An opening in the side of a robot's upper arm gives access to the screws and leads of the shoulder joint and has to be closed against dust and drips, yet a fitter must be able to open it again without harming the paint. The opening is a 58 mm bore with a seat round it, 62.4 mm across and 1 mm deep; screw heads inside stop 3.5 mm below the seat, and a 6 mm wide notch under the seat's edge lets a blade in. It turns with the arm and takes only knocks, and 60 a year are needed.

With no load to carry, the lid needs no screws, and screws would need bosses in a crowded opening. I bond it with neutral-cure silicone, which seals the joint and lets go under a blade in the notch.

It is turned from 6061-T6 bar and anodised: a disc 62 mm across and 1.5 mm thick. In a seat 1 mm deep it stands 0.5 mm proud, and a 0.5 mm chamfer takes the sharp edge off.

A ring on its back, 57.9 mm across, centres it in the bore with 0.1 mm of play, so it slips in by hand and the silicone isn't scraped away. The ring is 2 mm deep and ends 1.5 mm above the screw heads. Its wall is only 1.2 mm, which leaves the rest of the room to the leads.

After service the old silicone is scraped off and the cap bonded again.

CAD program (build123d, mm):

```python
"""Joint cap 17. Its spigot slips into the link by hand; neutral-cure silicone under its rim holds and seals it, and lets go under a blade.
The seat in the link is at z = 31.5, and the cap's outside faces +z."""

import math
from dataclasses import dataclass
from build123d import *

FLANGE_T = 5
SEAM_GAP = 0.5
HUB_LIP = 1.5
SEAM_Z = FLANGE_T + SEAM_GAP
SEAM_SEAL_H = 3.5
ROTOR_BEARING = (15, 21, 4, 17.9)  # 6702-2RS: bore, outside, width, inner ring
BEARING_WEB = 5
BEARING_NEST = 1
SHIELD_T = 3
ENCODER_FACE = -3
ENCODER_GAP = 1
READER_T = 1
READER_STACK = 1.5  # SlimStack 55560 in 54722, mated
SPACER_L = ENCODER_GAP + READER_T + READER_STACK - ENCODER_FACE
OUTPUT_PROUD = 3.5
CAP_T = 1.5
CAP_PLAY = 0.1


@dataclass(frozen=True)
class Joint:
    """One size of arm joint. Its z runs toward the output, from the face of the link that its housing is screwed to."""

    name: str
    size: int  # of the strain wave gear
    link_d: float
    seat_d: float
    flange_pcd: float
    flange_screw: float
    counterbore_d: float
    gear_d: float
    gear_z: float
    set_l: float  # of the gear set, from the circular spline's back to the flexspline's boss
    spline_t: float  # the circular spline with its case
    bearing_t: float
    gear_pcd: float
    gear_screw: tuple
    output_d: float
    output_pcd: float
    output_screw: tuple
    screws: int  # in the flange and in the output
    pilot_d: float
    web_t: float
    stator_d: float
    stator_l: float
    rotor_d: float
    rotor_bore: float
    brake_l: float
    board_screw_l: float
    mouth_y: float  # where a pitch joint lies across the arm
    barrel_l: float
    barrel_edge: float
    cap_d: float
    cap_z: float

    output_z = property(lambda j: j.gear_z + j.spline_t + j.bearing_t + OUTPUT_PROUD)
    web_z = property(lambda j: j.output_z + j.web_t)
    seal_d = property(lambda j: j.gear_d + 2 * SEAM_SEAL_H)
    case_d = property(lambda j: j.stator_d + 8)
    stator_z = property(lambda j: j.gear_z - BEARING_WEB)
    shield_z = property(lambda j: j.stator_z - j.stator_l - 2)
    shield_pcd = property(lambda j: j.case_d - 4.4)
    rear_bearing_z = property(lambda j: j.stator_z - j.stator_l + BEARING_NEST - ROTOR_BEARING[2])
    brake_z = property(lambda j: j.shield_z - SHIELD_T)
    brake_d = property(lambda j: min(j.stator_d - 3, 43))
    encoder_z = property(lambda j: j.brake_z - j.brake_l)
    board_z = property(lambda j: j.encoder_z - SPACER_L)
    hub_d = property(lambda j: j.gear_d + 11 + (j.size > 11))
    hub_z = property(lambda j: SEAM_Z + HUB_LIP)
    hub_screw = property(lambda j: (4, 8) if j.size > 11 else (3, 6))
    hub_screw_z = property(lambda j: j.hub_z + j.hub_screw[0] + 2)


LARGE = Joint(name="17", size=17, link_d=80, seat_d=66, flange_pcd=72, flange_screw=3, counterbore_d=6.4, gear_d=60, gear_z=-14, set_l=26.5,
              spline_t=22.5, bearing_t=8, gear_pcd=54, gear_screw=(3, 35), output_d=47, output_pcd=37, output_screw=(4, 12), screws=8, pilot_d=26, web_t=4,
              stator_d=58, stator_l=20, rotor_d=39, rotor_bore=26, brake_l=10.5, board_screw_l=22, mouth_y=-10, barrel_l=74, barrel_edge=18, cap_d=62, cap_z=33)


def outline(points, plane=Plane.XY):
    """A closed outline. A third number rounds that corner, a negative one chamfers it."""
    corners = []
    for before, (x, y, *size), after in zip([points[-1], *points], points, [*points[1:], points[0]]):
        p = Vector(x, y)
        u, v = (Vector(*before[:2]) - p).normalized(), (Vector(*after[:2]) - p).normalized()
        if not size or not size[0]:
            corners.append([p])
        elif size[0] < 0:
            corners.append([p - u * size[0], p - v * size[0]])
        else:
            half, r = math.radians(u.get_angle(v)) / 2, size[0]
            corners.append([p + u * (r / math.tan(half)), p + (u + v).normalized() * (r / math.sin(half) - r), p + v * (r / math.tan(half))])
    edges = []
    for corner, following in zip(corners, [*corners[1:], corners[0]]):
        if len(corner) > 1:
            edges.append(Edge.make_three_point_arc(*corner) if len(corner) == 3 else Edge.make_line(*corner))
        if (following[0] - corner[-1]).length > 1e-6:
            edges.append(Edge.make_line(corner[-1], following[0]))
    face = Face(Wire(edges))
    return plane * (face if face.normal_at().Z > 0 else -face)


def turned(points, mode=Mode.ADD, at=Plane.XY):
    """Revolves an outline of (radius, z) about the z of a plane."""
    half = Plane(at.origin, x_dir=at.x_dir, z_dir=-at.y_dir)
    return revolve(outline(points, half), Axis(at.origin, at.z_dir), mode=mode)


j = LARGE

r, spigot, z = j.cap_d / 2, (j.cap_d - 4 - CAP_PLAY) / 2, j.cap_z - CAP_T
with BuildPart() as part:
    turned([(0, z), (spigot - 1.2, z), (spigot - 1.2, z - 2), (spigot, z - 2, -0.3), (spigot, z), (r, z), (r, j.cap_z, -0.5), (0, j.cap_z)])

result = part.part
```
